Design the lower member of an elbow frame that carries a lifting boom. It joins an upright boss, 50 mm in diameter, to the flat face of a 60 mm square post; that face is 430 mm from the boss's axis. The member's centreline is level. A stop on the neighbouring hub sweeps past 37 mm above this centreline, close to the boss. Two loads matter: 10.4 kN of compression along the member, and 670 N m about the boss's upright axis when someone hauls the arm against its stop. It works indoors among cement dust, and 300 a year are wanted.

Compression is easy here; the sideways moment decides the section. I use 40 × 60 × 3 hollow section in S235, standing on edge. Its sideways section modulus is about 6,700 mm³, so 670 N m gives 100 MPa. The 10.4 kN adds about 19 MPa on 540 mm².

On edge, the tube also resists the frame's sagging best. Its top is 30 mm above the centreline, which leaves 7 mm under the passing stop.

One end is sawn square for the post's face. The other is coped to a 25 mm radius, so the 40 mm wide tube fits within the 50 mm boss and the weld follows the curve. Both ends are closed by welding, and a 4 mm vent in the underside, halfway along, lets the air escape.

CAD program (CadQuery, mm):

```python
"""Bottom tube."""

import math
import cadquery as cq

VENT_D = 4  # in every tube that welding closes
POST = (60, 60, 4)
LOWER_BOSS_D = 50
FRAME_POST_X = 460
FRAME_BACK = FRAME_POST_X - POST[0] / 2
BOTTOM_TUBE = (40, 60, 3)


def hollow_section(section, start, length):
    """EN 10219 hollow section, along x."""
    wide, high, wall = section
    plane = cq.Workplane("YZ", origin=(start, 0, 0))
    outside = plane.rect(wide, high).extrude(length).edges("|X").fillet(2 * wall)
    inside = (
        plane.rect(wide - 2 * wall, high - 2 * wall)
        .extrude(length)
        .edges("|X")
        .fillet(wall)
    )
    return outside.cut(inside)


def cope_start(section, boss_d):
    """How far from a boss's axis the side walls of a coped tube end."""
    return math.sqrt((boss_d / 2) ** 2 - (section[0] / 2 - section[2]) ** 2)


def vent_at(section, x):
    return (x, 0, -section[1] / 2)


section = BOTTOM_TUBE
boss_d = LOWER_BOSS_D

start = cope_start(section, boss_d)
boss = cq.Workplane("XY").circle(boss_d / 2).extrude(section[1], both=True)
vent = (
    cq.Workplane("XY", origin=vent_at(section, FRAME_BACK / 2))
    .circle(VENT_D / 2)
    .extrude(section[2], both=True)
)
tube = hollow_section(section, start, FRAME_BACK - start).cut(boss).cut(vent)

result = tube
```
